A cross-member at each end of an outdoor picnic table carries the ends of both benches and ties two splayed legs together; 6,000 are needed a year. From its middle, and down from the underside of the seat slats that rest on it, its inner face meets the legs with M8 bolts at 414.8 and 466.8 mm each way, 42.5 mm down, and a 4 mm locating screw at 440.8 mm, 15.5 mm down, that must enter each leg by 23 mm; it also meets M8 bench pivots at 537.2 mm, 20 mm down, and braces at 190.5 mm, 31.3 mm down, each with an M6 screw standing 13.4 mm proud. Each bench covers 598 to 800 mm and puts 1,125 N on this member at 699 mm, and each brace pushes or pulls with 304 N at 45 degrees.

Outside the legs this is a cantilever. The moment at the outer leg bolt is 1,125 N x 232 mm = 261 N·m. A pine board 85 mm deep and 28 mm thick, less its 8.5 mm hole, has a section modulus of 33,700 mm³ and is stressed to 7.8 N/mm², which ordinary pine can take.

The leg bolts lie at mid-depth, where bending stress is least. At 1,590 mm long, the beam supports almost the full width of both benches. Its ends are cut back 18 degrees underneath, where there is hardly any moment to carry.

The braces' screws get threaded inserts, in holes 9 mm wide and 17 mm deep that leave 11 mm of wood. The locating screws are sunk 16 mm, so a 35 mm screw enters the leg by 23 mm.

After the saw cuts, a router drills everything from the inner face except the two screw seats, for which the beam is turned over.

The part in OpenSCAD (millimetres):

```openscad
// Beam. The +Y face takes the legs and braces.

$fn = 96;

HEIGHT = 750;
KNEE_ROOM = 280;
BOARD_T = 28;  // seat slats and all frame timber
BOARD_W = 85;  // legs and beams
BATTEN_W = 40;  // bench arms, braces and the tips of the end cleats
TOP_SLAT_W = 115;
TOP_SLAT_T = 20;
EASE = 3;  // radius on all long edges
GAP = 12;
TOP_PITCH = TOP_SLAT_W + GAP;
TOP_Z = HEIGHT - TOP_SLAT_T;  // underside of the top
SEAT_Z = TOP_Z - KNEE_ROOM;
LEAN = 37;  // legs, from upright
TOE_X = 780;
BEAM_L = 1590;
UNDERCUT = 18;  // ends of beams and bench arms
BEAM_TOP = SEAT_Z - BOARD_T;
BEAM_Z = BEAM_TOP - BOARD_W / 2;
LEG_SCREW_Z = BEAM_Z + 27;  // a sunk screw above each pair of bolts holds the lap while they go in
BRACE_X = 1.5 * TOP_PITCH;
BRACE_FOOT = BATTEN_W * sqrt(2);  // length of a mitred face
BRACE_DROP = EASE;  // below the beam's top edge
BRACE_RUN = TOP_Z - BEAM_TOP + BRACE_DROP + BRACE_FOOT / 2;  // between the middles of the two faces, along and up
BOLT_HOLE = 8.5;
BOLT_PITCH = 52;
INSERT_L = 15;
INSERT_HOLE = 9;
INSERT_DEPTH = INSERT_L + 2;
SCREW_HEAD = 8;
SHORT_SCREW = 35;
SCREW_HOLE = 4.5;
COUNTERBORE_D = 8.5;
COVER = 5;  // wood beyond a screw's point
SEAT_BITE = BOARD_T - COVER;
BEAM_SINK = BOARD_T + SEAT_BITE - SHORT_SCREW;
EPS = 0.1;

// Middle of a leg at height z.
function leg_x(z) = TOE_X - BOARD_W / 2 / cos(LEAN) - z * tan(LEAN);

// The two bolts through a leg at height z.
function bolts_x(z) = [leg_x(z) - BOLT_PITCH / 2, leg_x(z) + BOLT_PITCH / 2];

function mirrored(places) = [for (side = [1, -1], place = places) side * place];

PIVOT_Z = BEAM_TOP - BATTEN_W / 2;
PIVOT_X = leg_x(PIVOT_Z) + (BOARD_W / 2 + SEAT_Z - PIVOT_Z) / cos(LEAN);
BEAM_BOLTS = concat(
    [for (x = mirrored(bolts_x(BEAM_Z))) [x, 0]],
    [for (x = mirrored([PIVOT_X])) [x, PIVOT_Z - BEAM_Z]]
);
BEAM_SCREWS = [for (x = mirrored([leg_x(BEAM_Z)])) [x, LEG_SCREW_Z - BEAM_Z]];
BEAM_INSERTS = [for (x = mirrored([BRACE_X])) [x, TOP_Z - BRACE_RUN - BEAM_Z]];

// Planed stock along X, centred on the origin.
module board(length, wide, high) {
    rotate([90, 0, 90])
        linear_extrude(length, center = true)
            offset(r = EASE) offset(delta = -EASE)
                square([wide, high], center = true);
}

// Countersunk clearance hole up from the origin; the head lies so far below the face.
module screw_hole(sink) {
    rotate_extrude()
        polygon([
            [0, -EPS],
            [COUNTERBORE_D / 2, -EPS],
            [COUNTERBORE_D / 2, sink],
            [SCREW_HEAD / 2, sink],
            [SCREW_HOLE / 2, sink + (SCREW_HEAD - SCREW_HOLE) / 2],
            [SCREW_HOLE / 2, BOARD_T + EPS],
            [0, BOARD_T + EPS]
        ]);
}

// Tools that enter the -Y face.
module front(places) {
    for (p = places)
        translate([p[0], -BOARD_T / 2, p[1]]) rotate([-90, 0, 0]) children();
}

// Tools that enter the +Y face.
module back(places) {
    for (p = places)
        translate([p[0], BOARD_T / 2, p[1]]) rotate([90, 0, 0]) children();
}

BEAM_FOOT = BEAM_L / 2 - BOARD_W * tan(UNDERCUT);  // half the length of the lower edge

module outline() {
    rotate([90, 0, 0])
        linear_extrude(2 * BOARD_T, center = true)
            polygon([
                [-BEAM_L / 2, BOARD_W / 2],
                [BEAM_L / 2, BOARD_W / 2],
                [BEAM_FOOT, -BOARD_W / 2],
                [-BEAM_FOOT, -BOARD_W / 2]
            ]);
}

module beam() {
    difference() {
        intersection() {
            board(BEAM_L, BOARD_T, BOARD_W);
            outline();
        }
        front(BEAM_BOLTS)
            translate([0, 0, -EPS]) cylinder(d = BOLT_HOLE, h = BOARD_T + 2 * EPS);
        back(BEAM_INSERTS)
            translate([0, 0, -EPS]) cylinder(d = INSERT_HOLE, h = INSERT_DEPTH + EPS);
        front(BEAM_SCREWS)
            screw_hole(BEAM_SINK);
    }
}

beam();
```
